- Covers the fan of a floor-standing motor, lets air in at the end, and turns it forward along the frame.
- Datum: the motor's axis, and the joint between frame and rear shield, z = 0, positive rearward.
- Rear shield: four ears at 77.0 mm radius, each with a radial M5 thread at z = 7, at 6, 96, 186 and 276 degrees from straight down. Between the ears the shield's rim has 66 mm radius.
- Fan: 63 mm radius, z = 23 to 45. Shaft end: z = 47.
- Base plane: 79.5 mm below the axis at the least. The motor can also be set on its left or right side, so the same holds there. Length limit: z = 84.
- No 12 mm test finger may reach the fan.
- Takes knocks, rain and dust. 20,000 a year.

A round cup in 0.8 mm DC01 takes knocks by denting, not cracking, and comes from one draw. Without its rounded corner the blank would be about 249 mm, 1.6 times the cup's 156, which one draw allows.

The outside radius of 78 mm stays 1.5 mm above the lowest base. Inside, 77.2 mm slips over the ears with 0.2 mm of play. To the shield's rim that leaves an outlet 11.2 mm wide, 11.4 at worst, so the finger stays out.

The end wall lies at z = 60, 12 mm clear of the shaft. A 25 mm corner radius helps the draw and guides the air round.

The grille has 96 square holes of 7 mm at 9 mm pitch, about 4,600 mm² open. They are pierced after drawing, so they keep their shape. The centre, where the fan moves little air, stays closed.

All four screw holes are pierced, but only three are used. The one that faces the base stays empty, as a screw head there would touch the ground.

CAD program (FreeCAD, mm):

```python
"""Cowl."""

import math
import FreeCAD as App
import Part
from FreeCAD import Vector

CLEAR = {4: 4.5, 5: 5.8, 6: 6.6}
COWL_R, COWL_T, COWL_L, COWL_CREASE, COWL_END_R, COWL_ROUND = 78, 0.8, 60, 31, 74, 25
COWL_SCREW_Z = 7
COWL_SCREW_TURN = 6
COWL_SEAT_R = COWL_R - COWL_T - 0.2
MESH, MESH_PITCH, GRILLE_R = 7, 9, 52


def circle_of(count, radius, z=0, start=0):
    return [
        App.Placement(Vector(0, 0, 0), App.Rotation(Vector(0, 0, 1), start + k * 360 / count))
        * App.Placement(Vector(radius, 0, z), App.Rotation())
        for k in range(count)
    ]


COWL_HOLES = circle_of(4, COWL_SEAT_R, COWL_SCREW_Z, COWL_SCREW_TURN)


def inward(direction):
    """The normal that points into the cowl from a profile running up and then to the axis."""
    return direction.cross(Vector(0, 1, 0)).normalize()


def cowl_form(inset):
    """All that lies inside the cowl's outer face, less inset."""
    # radius, height and rounding of each corner
    half = [(COWL_R, COWL_CREASE - 1, 2.5), (COWL_R - 1.2, COWL_CREASE + 1, 2.5), (COWL_END_R, COWL_L, COWL_ROUND)]
    corners = [Vector(COWL_R, 0, 0)] + [Vector(r, 0, z) for r, z, _ in half] + [Vector(0, 0, COWL_L)]

    start = Vector(COWL_R - inset, 0, 0)
    top = Vector(0, 0, COWL_L - inset)
    edges = []
    last = start
    for k, (_, _, radius) in enumerate(half, 1):
        corner = corners[k]
        a = (corner - corners[k - 1]).normalize()
        b = (corners[k + 1] - corner).normalize()
        turn = a.getAngle(b)
        reach = radius * math.tan(turn / 2)
        depth = radius * (1 / math.cos(turn / 2) - 1)
        p1 = corner - a * reach + inward(a) * inset
        p2 = corner + (b - a).normalize() * depth + inward(a + b) * inset
        p3 = corner + b * reach + inward(b) * inset
        edges.append(Part.LineSegment(last, p1).toShape())
        edges.append(Part.Arc(p1, p2, p3).toShape())
        last = p3
    edges.append(Part.LineSegment(last, top).toShape())
    edges.append(Part.LineSegment(top, Vector(0, 0, 0)).toShape())
    edges.append(Part.LineSegment(Vector(0, 0, 0), start).toShape())

    profile = Part.Face(Part.Wire(edges))
    return profile.revolve(Vector(0, 0, 0), Vector(0, 0, 1), 360)


GRILLE = [
    (u * MESH_PITCH, v * MESH_PITCH)
    for u in range(-6, 7)
    for v in range(-6, 7)
    if 12 < math.sqrt(u * u + v * v) * MESH_PITCH < GRILLE_R
]

cowl = cowl_form(0).cut(cowl_form(COWL_T))

opening = Part.makeBox(MESH, MESH, 3, Vector(-MESH / 2, -MESH / 2, COWL_L - 2))
opening = opening.makeFillet(1, [e for e in opening.Edges if e.BoundBox.ZLength > 1])
cowl = cowl.cut([opening.translated(Vector(x, y, 0)) for x, y in GRILLE])

hole = Part.makeCylinder(CLEAR[5] / 2, 6, Vector(-3, 0, 0), Vector(1, 0, 0))
cowl = cowl.cut([hole.transformed(place.toMatrix()) for place in COWL_HOLES])

result = cowl
Part.show(result)
```
